- Lines the inner face of each side wall of a tilting foot tray, beside a bare foot.
- Measured from the hinge axis: the sole pad's top is 72 mm below, the heel wall 31 mm behind, the open front 209 mm ahead.
- A 3 mm weld fillet fills the corner between side wall and heel wall, up to 45 mm below the axis.
- The wall's top edge rises at 10° from 61 mm below the axis at the front to 31 mm below it, 40 mm ahead. A round lobe of 31 mm radius surrounds the axis.
- On the axis, a bearing flange 23 mm across stands on the wall. Inside it a turning steel head, 20 mm across, reaches 2.8 mm from the wall.
- Strap slots, 40 × 4 mm: one centred 102.7 ahead and 49.9 below, at 10°; two at 45°, centred 18.5 ahead and 38.5 below, and 12.8 ahead and 44.2 below.
- A resting leg leans on it with up to 60 N.
- Wiped with disinfectant.
- 4,000 a year, for left and right.

The steel head beside the ankle bone settles the thickness. It reaches 2.8 mm from the wall, so 3 mm foam leaves it only 0.2 mm below the surface. That is too little for an open hole: over 23.5 mm, anything rounder than 11.75² / (2 × 0.2) = 345 mm radius dips further, so the ankle bone would bear on steel. A cover therefore closes the hole: a 3 mm EVA disc, 40 mm across, stuck on once the pivot is tightened. It puts the same 3 mm of foam before the steel as on the rest of the wall, and stays 4.4 mm clear of the nearest strap slot. I die-cut liner and cover from self-adhesive EVA. The head turns under the cover, so the middle of the cover's backing film, 24 mm across, is slit round and stays on; that leaves a ring of glue 8 mm wide, outside the hole. Whoever loosens the pivot later peels the cover off and sticks on a new one.

The hole round the axis is 23.5 mm, which clears the 23 mm flange by 0.25 mm all round and keeps foam and glue off the bearing. The outline follows the wall's top edge and the whole lobe. Below, it ends at the sole pad's top and stands on it. Its rear edge below the lobe is 27 mm behind the axis, 4 mm short of the heel wall: if it ran up to that wall, the 3 mm weld fillet in the corner would lift it. So it clears the weld by 1 mm.

All three strap slots are cut at the wall's own size and angle, so webbing passes through steel and foam in one line. The liner is flat, so one die serves both sides: the sheet is turned over to put the adhesive on the other face. The cover is a plain disc and a piece of its own, so the model shows the liner alone.

The part in FreeCAD (millimetres):

```python
"""Wall liner."""

from math import cos, radians, sin, tan

import FreeCAD as App
import Part
from FreeCAD import Vector

PLATE = 3  # the tray's sheet steel
SLAB = 6  # heel wall
FOAM = 3
LOBE_R = 31
FLANGE_D = 23
TRAY_TIP, TRAY_SOLE, TIP_TOP, WALL_SLOPE, WALL_END, HEEL_SLOPE = -209, -78, -61, 10, -40, 45
HEEL_BACK = 37
HEEL_TOP = -50
WELD_LAND = 5  # for a 3 mm fillet, the tray runs on 5 further behind the heel wall
TRAY_HEEL = HEEL_BACK + WELD_LAND
WELD_ROOM = 4  # the 3 mm fillet in front of the heel wall, and 1 clear
SLOT_L = 40
SLOT_W = 4
SLOT_EDGE = 7.5
FORE_SLOT_Y = -104
INSTEP_SLOT, INSTEP_ANGLE, INSTEP_PITCH = (-18.5, -38.5), 45, 8


def polar(radius, angle, centre=(0, 0)):
    return (centre[0] + radius * cos(radians(angle)), centre[1] + radius * sin(radians(angle)))


def outline(*corners):
    """The face within corners (u, v, radius), rounded where a radius is given."""
    points = [Vector(corner[0], corner[1], 0) for corner in corners]
    bends = []  # the start, middle and end of each corner's arc, or the sharp corner alone
    for k, (u, v, *radius) in enumerate(corners):
        point = points[k]
        if not radius:
            bends.append([point])
            continue
        r = radius[0]
        before = (points[k - 1] - point).normalize()
        after = (points[(k + 1) % len(points)] - point).normalize()
        half = before.getAngle(after) / 2
        start = point + before * (r / tan(half))
        middle = point + (before + after).normalize() * (r / sin(half) - r)
        end = point + after * (r / tan(half))
        bends.append([start, middle, end])
    edges = []
    for k, bend in enumerate(bends):
        edges.append(Part.LineSegment(bends[k - 1][-1], bend[0]).toShape())
        if len(bend) == 3:
            edges.append(Part.Arc(*bend).toShape())
    return Part.Face(Part.Wire(edges))


def wall_top(y):
    """The top edge of the tray's side wall."""
    return TIP_TOP + (y - TRAY_TIP) * tan(radians(WALL_SLOPE))


def strap_slot(centre, angle):
    half, r = (SLOT_L - SLOT_W) / 2, SLOT_W / 2
    edges = [
        Part.LineSegment(Vector(-half, -r, 0), Vector(half, -r, 0)).toShape(),
        Part.Arc(Vector(half, -r, 0), Vector(half + r, 0, 0), Vector(half, r, 0)).toShape(),
        Part.LineSegment(Vector(half, r, 0), Vector(-half, r, 0)).toShape(),
        Part.Arc(Vector(-half, r, 0), Vector(-half - r, 0, 0), Vector(-half, -r, 0)).toShape(),
    ]
    slot = Part.Face(Part.Wire(edges)).extrude(Vector(0, 0, FOAM))
    slot.Placement = App.Placement(Vector(centre[0], centre[1], 0), App.Rotation(Vector(0, 0, 1), angle))
    return slot


FORE_SLOT = polar(SLOT_EDGE, WALL_SLOPE - 90, (FORE_SLOT_Y, wall_top(FORE_SLOT_Y)))


def tray_side(low, heel):
    """The liner of the tray's wall, with the three strap slots."""
    heel_top = HEEL_TOP - 2 + (TRAY_HEEL - heel) * tan(radians(HEEL_SLOPE))
    side = outline((TRAY_TIP, low), (heel, low), (heel, heel_top, 3), (21, -31, 8), (21, 0), (-20, 0), (-29, -17), (WALL_END, wall_top(WALL_END), 5), (TRAY_TIP, TIP_TOP, 11)).extrude(Vector(0, 0, FOAM))
    lobe = Part.makeCylinder(LOBE_R, FOAM)
    lobe.rotate(Vector(0, 0, 0), Vector(0, 0, 1), -90)  # the seam lies inside the wall
    side = side.fuse(lobe).removeSplitter()
    side = side.cut(strap_slot(FORE_SLOT, WALL_SLOPE))
    for centre in (INSTEP_SLOT, polar(INSTEP_PITCH, INSTEP_ANGLE - 90, INSTEP_SLOT)):
        side = side.cut(strap_slot(centre, INSTEP_ANGLE))
    return side


liner = tray_side(TRAY_SOLE + PLATE + FOAM, HEEL_BACK - SLAB - WELD_ROOM)
liner = liner.cut(Part.makeCylinder(FLANGE_D / 2 + 0.25, FOAM))  # a separate foam disc, 40 across, covers it once the pivot is tightened

result = liner.translated(Vector(0, 0, -FOAM / 2))
Part.show(result)
```
